- A cover is wanted for the upper side of a motor clamp at the end of a drone's arm. It keeps off spray, mud and twigs; it carries no flight load.
- Datum: crossing of the arm tube's axis (x, outward) and the rotor axis (z, up).
- Tube: 45 mm, entering from −x.
- Clamp: 56 × 76 mm, up to z = 30. On it stands the motor's foot, 86 mm across.
- The spinning bell, 112 mm outside and 107 inside, starts at z = 40. It draws cooling air up round the foot.
- A lower cover meets this one at z = 0. Its outline there: flats at x = 77, x = −83 and y = ±70, with slanting flats through (62, ±42) and (−60, ±52).
- Screws of 2.9 mm come up from below at (0, ±56).
- Full sun, farm chemicals, daily washing.
- 80,000 a year.

This is a skin, so weather and cost decide it. ASA keeps its toughness in the sun, and injection moulding makes the shell in a two-part mould that parts at its rim.

The wall is 2.5 mm. From the rim the walls lean inward by 2°, which gives the mould ample draft; some 10 mm up, all but the back one lean in by 22° or more, and 8 mm blends soften every crease. The roof ends at z = 36, which clears the clamp and leaves 4 mm under the turning bell.

The mouth is 102 mm across. Round the 86 mm foot that leaves a ring of about 2,400 mm² for cooling air, inside the bell's 107 mm bore where the air is wanted.

At the back a round notch, 46.4 mm wide, sits over the tube with a little play, so the cover isn't strained when its screws are tightened. Two slim posts hang from the roof at y = ±56. Their 2.5 mm holes are 13 mm deep, and the screws cut their own threads there.

The model, in CadQuery:

```python
"""Guard top."""

import math
import cadquery as cq

CORE_DRAFT = 2.0
LEAST_DRAFT = 0.6
SKIN = 2.5  # wall
PILOT = 2.4  # for thread-forming screws of 2.9
TUBE_D = 45
GUARD_TOP, GUARD_BACK, GUARD_R, GUARD_MOUTH = 36, -83, 8, 102
GUARD_RIM = [(77, 0, 0), (62, 42, 45), (0, 70, 90), (-60, 52, 130), (GUARD_BACK, 0, 180)]
GUARD_SCREWS = [(0, -56), (0, 56)]


def sin(angle):
    return math.sin(math.radians(angle))


def cos(angle):
    return math.cos(math.radians(angle))


def facet_plane(x, y, z, bearing, rise, inset=0):
    normal = cq.Vector(cos(bearing) * cos(rise), sin(bearing) * cos(rise), sin(rise))
    return cq.Plane(cq.Vector(x, y, z) - normal * inset, (-sin(bearing), cos(bearing), 0), normal)


def faceted(facets, radius, wall=0):
    """A symmetrical body bounded by flat facets, every crease blended; with a wall, the room inside it."""
    flipped = [(x, -y, z, -bearing, rise) for x, y, z, bearing, rise in facets if bearing % 180]
    core = cq.Workplane("XY").box(400, 400, 400)
    for facet in facets + flipped:
        beyond = cq.Workplane(facet_plane(*facet, inset=radius)).box(1000, 1000, 1000, centered=(True, True, False))
        core = core.cut(beyond)
    return core.shell(radius - wall).union(core)


def guard_body(wall=0):
    rim = [(x, y, 0, bearing, CORE_DRAFT) for x, y, bearing in GUARD_RIM]
    slopes = [(x, y, 9, bearing, 22 if bearing else 32) for x, y, bearing in GUARD_RIM[:-1]]
    ends = [(0, 0, GUARD_TOP, 0, 90), (0, 0, -20, 0, -90), (GUARD_BACK, 0, 27, 180, 68)]
    return faceted(rim + slopes + ends, GUARD_R, wall)


posts = (
    cq.Workplane("XY", origin=(0, 0, GUARD_TOP))
    .pushPoints(GUARD_SCREWS)
    .circle(6.2 / 2)
    .extrude(-GUARD_TOP - 1, taper=LEAST_DRAFT)
)
room = guard_body(SKIN).cut(posts)

upper_half = cq.Workplane("XY").box(400, 400, 100, centered=(True, True, False))
mouth = (
    cq.Workplane("XY", origin=(0, 0, GUARD_TOP + 1))
    .circle(GUARD_MOUTH / 2)
    .extrude(-SKIN - 2, taper=CORE_DRAFT)
)
tube = (
    cq.Workplane("YZ", origin=(GUARD_BACK, 0, -0.4))
    .circle((TUBE_D + 1.4) / 2)
    .extrude(8, both=True)
)
pilots = (
    cq.Workplane("XY")
    .pushPoints(GUARD_SCREWS)
    .circle((PILOT + 0.1) / 2)
    .extrude(13, taper=LEAST_DRAFT)
)

guard = guard_body().cut(room).intersect(upper_half).cut(mouth).cut(tube).cut(pilots)

result = guard
```
